A hinged blade near the ground folds back when it hits a clod, then springs forward again. We need the fixed stop that ends both movements and also holds the still leg of its torsion spring.

Datum: the hinge axis and the centre plane of the 22.2 mm square tube that carries it. The stop's axis is parallel to the hinge, 30 mm from it along the tube. The blade's two lugs turn at 11.4 to 16.2 mm and 64 to 68.5 mm from the centre plane, all on one side. The spring leg bears up to 60 mm out. Keep within 80 mm. Holes and lug faces will follow your size.

The spring gives 1.1 N m at rest and 4 N m folded, 80° away. Backing up can put 100 N on the blade's edge, 80 mm from the hinge. Soil and water. 40 a year.

A plain round pin does all three jobs: both lugs meet it at rest and folded back, and the spring leg lies against it. Being round, it offers the same face at either end of the swing. It is 9.5 mm S235 bar, sawn 80 mm long.

The pin runs through both walls of the tube, which holds it far better than a stub on one face. It is welded at the far wall only, where its end lies flush: the inner lug turns 0.3 mm from the near wall, and a bead there would keep it off the pin. From the tube's far face, 80 mm brings its end to 69 mm from the centre plane, just past the outer lug.

Backing up is the worst of the given steady loads. 100 N × 80/30 gives 267 N, and the spring's preload adds 37 N, half on each lug. The outer half acts 55 mm from the tube, so the pin sees about 8.8 N m at the tube's face, or 103 MPa. Welded lugs seldom meet a pin together, though: if the outer one touches alone, it brings 16.7 N m and about 197 MPa, still under the 235 MPa at which S235 yields. Fully folded, the spring alone gives about 96 MPa; a clod jammed there adds to it, which needs a field test. Neither figure counts the blow when the blade springs forward: over 80° the spring can put about 3.6 J into it, and if the parts give 1 mm at the pin, that is 3.6 kN on average, twelve times the load of backing up. The pin yields at about 360 N on the outer lug, so as drawn the blow bends its outer end. The outer lug's faces must be cut back 2 mm, so that only the inner lug meets the pin, 2.7 mm from the tube. There 3.6 kN brings 9.7 N m and about 114 MPa, and a peak of twice that about 229 MPa, just under yield. The inner lug must be made strong enough to take the whole blow, and the field test must include free snaps from fully folded.

The part in FreeCAD (millimetres):

```python
"""Trip stop. z runs along the pin's own axis from the tube's far face, 11.1 mm behind the centre plane; the hinge lies 30 mm to the side."""

import FreeCAD as App
import Part
from FreeCAD import Vector

P10 = 9.53
BLADE_PIN_L = 80
STUD_D = P10

result = Part.makeCylinder(STUD_D / 2, BLADE_PIN_L, Vector(0, 0, 0), Vector(0, 0, 1))
Part.show(result)
```
